- Upper housing of a sensor head that looks at plants from a bumper tube.
- Datum: the tube's axis. The tube is 45 in diameter and runs along x; y is negative to the front, z up. On the tube the whole head, and these axes with it, is tipped 11 degrees nose up. The shell is put on from above.
- Three cameras, barrel 22, flange 25, body 24 deep: one at (0, -117, -2) looking ahead, its flange on an oval bezel of 42 x 28 x 2 that lies on the shell at y = -115, and two at (±63, -86, 1), each turned 58 degrees outward.
- Light sensor on top at (0, -38): stem 20, flange 40.
- Floor plate at z = -29, screwed up from below with M4 at (±24, -93) and (±90, -27). An encoder of 104 x 26 x 16 lies on it at (0, -42).
- Only its own weight to carry; spray and sun.
- 60 a year.

Cameras look out in three directions, a sensor looks up and a tube passes underneath. A mould would need a slide for each camera, which 60 a year cannot pay for. Sintered PA12 has no such limits, and paint keeps off sun and water.

The shell is 208 wide, 149 deep and 86 high, with 3 mm walls and about 4 mm in the sloping roof. It tapers upward in four levels, so water runs off, and the top is just large enough for the light sensor's flange.

Each camera gets a flat seat raised on the slanting wall, with a 22.2 bore, so its aim comes from the print and not from the fitter.

Underneath, a channel 45.6 wide and open downward slips over the tube with 0.3 on each side. The electronics lie ahead of it. Each end of the channel stays open between tube and floor plate, about 5 cm² a side, and spray that drifts in there would reach the encoder. So a bulkhead 3 thick stands between tube and encoder, from the floor plate to the roof and right across the shell. It clears the tube by 1 and the encoder by 2.5, and takes about 38 cm³ of PA12, a fifth more than the shell without it. With the nose tipped up, the floor falls to the rear, and water runs away from the bulkhead's foot.

Four bosses, 12 high, hold M4 inserts for the floor plate. They run into the nearest wall, which braces them against the screws' pull.

The model, in build123d:

```python
"""Head shell."""

from functools import cache
from math import cos, radians, sin, tan
from build123d import *

INSERT_LENGTH = {3: 6, 4: 8}
WALL = 3  # of plastic housings
THROUGH = 2500
BUMPER_D = 45
HEAD_LEVELS = [(-29, [(47, -117), (104, -22), (104, 32)]), (21, [(38, -108), (102, -15), (102, 32)]),
               (41, [(30, -82), (48, -45), (48, 5)]), (57, [(17, -61), (26, -42), (26, -14)])]
HEAD_SCREWS, HEAD_BOSS = [(-24, -93), (24, -93), (-90, -27), (90, -27)], (40, 11, 12)
ROOF_RELIEF_X, ROOF_RELIEF_D = 105, 25  # the roof ends in a land of 1.7 where the bumper leaves it
DOME_Y, EYE_D, EYE_Z = -38, 22, -2
FRONT_EYE_Y, SIDE_EYE, SIDE_EYE_TURN = -115, (63, -86), 58
BULKHEAD_Y = -25  # its middle, between tube and encoder


def level(z):
    return Plane.XY.offset(z)


def both_sides(spots):
    return [(side * u, v) for side in (-1, 1) for u, v in spots]


def outline(plane, corners, r=0):
    """A polygon with round corners; a third number gives a corner its own radius."""
    points = [Vector(c[0], c[1]) for c in corners]
    runs = []
    for k, (here, corner) in enumerate(zip(points, corners)):
        radius = corner[2] if len(corner) > 2 else r
        back, on = (points[k - 1] - here).normalized(), (points[(k + 1) % len(points)] - here).normalized()
        half = radians(back.get_angle(on)) / 2
        crown = here + (back + on).normalized() * (radius / sin(half) - radius) if radius else None
        runs.append((here + back * (radius / tan(half)), crown, here + on * (radius / tan(half))))
    if sum(a.X * b.Y - b.X * a.Y for a, b in zip(points, points[1:] + points[:1])) < 0:
        runs = [run[::-1] for run in runs[::-1]]
    with BuildSketch(plane) as sketch:
        with BuildLine():
            for (start, crown, end), following in zip(runs, runs[1:] + runs[:1]):
                if crown is not None:
                    ThreePointArc(start, crown, end)
                if (following[0] - end).length > 1e-6:
                    Line(end, following[0])
        make_face()
    return sketch.sketch


def discs(plane, d, spots=((0, 0),)):
    with BuildSketch(plane) as sketch:
        with Locations(*spots):
            Circle(d / 2)
    return sketch.sketch


def slots(plane, length, width, spots=((0, 0),), angle=0):
    with BuildSketch(plane) as sketch:
        with Locations(*spots):
            SlotOverall(length, width, rotation=angle)
    return sketch.sketch


def cut(sketch, depth=None):
    """Cuts a sketch into the piece in hand: to a depth along its normal, or right through."""
    extrude(sketch, amount=depth or THROUGH, both=depth is None, mode=Mode.SUBTRACT)


def drill(plane, d, spots=((0, 0),), depth=None):
    cut(discs(plane, d, spots), depth)


def head_outline(z, corners, inset=0.0):
    (x0, y0), (x1, y1), (x2, y2) = corners
    right = [(x0 - 0.6 * inset, y0 + inset), (x1 - inset, y1 + 0.3 * inset), (x2 - inset, y2 - inset)]
    return outline(level(z), right + [(-x, y) for x, y in right[::-1]], max(8 - inset, 2))


def eye_planes():
    """The seats of the head's three cameras, looking out."""
    turn = radians(SIDE_EYE_TURN)
    return [Plane((0, FRONT_EYE_Y, EYE_Z), (1, 0, 0), (0, -1, 0))] + [
        Plane((side * SIDE_EYE[0], SIDE_EYE[1], EYE_Z + 3), (0, 0, 1), (side * sin(turn), -cos(turn), 0)) for side in (-1, 1)]


@cache
def make_head_shell():
    low, top, (length, width, high) = HEAD_LEVELS[0][0], HEAD_LEVELS[-1][0], HEAD_BOSS
    reach = (length - width) / 2
    with BuildPart() as room:
        loft([head_outline(z - (WALL if k else 0), corners, WALL) for k, (z, corners) in enumerate(HEAD_LEVELS)], ruled=True)
        for x, y in HEAD_SCREWS:  # bosses for inserts run into the nearest wall
            middle, angle = ((x, y - reach), 90) if abs(x) < 50 else ((x + reach * x / abs(x), y), 0)
            cut(slots(level(low), length, width, [middle], angle), high)
        with Locations((0, BULKHEAD_Y, 0)):  # the bulkhead keeps spray that drifts in under the tube off the encoder
            Box(THROUGH, WALL, THROUGH, mode=Mode.SUBTRACT)
    with BuildPart() as shell:
        loft([head_outline(z, corners) for z, corners in HEAD_LEVELS], ruled=True)
        add(room.solids(), mode=Mode.SUBTRACT)  # one on each side of the bulkhead
        front, *sides = eye_planes()
        with BuildSketch(front):
            Ellipse(23, 15.5)
        extrude(amount=-9)
        for plane in sides:
            extrude(discs(plane, 31), amount=-9)
        for plane in (front, *sides):
            drill(plane.offset(2), EYE_D + 0.2, depth=-14)
        drill(level(low), 5, HEAD_SCREWS, INSERT_LENGTH[4] + 2)
        drill(level(top), 20.2, [(0, DOME_Y)], -2 * WALL)
        cut(slots(Plane.YZ, 120, BUMPER_D + 0.6, [(0, BUMPER_D / 2 + 0.3 - 60)], 90))
        drill(Plane.XY, ROOF_RELIEF_D, both_sides([(ROOF_RELIEF_X, 0)]))
    return shell.part


result = make_head_shell()
```
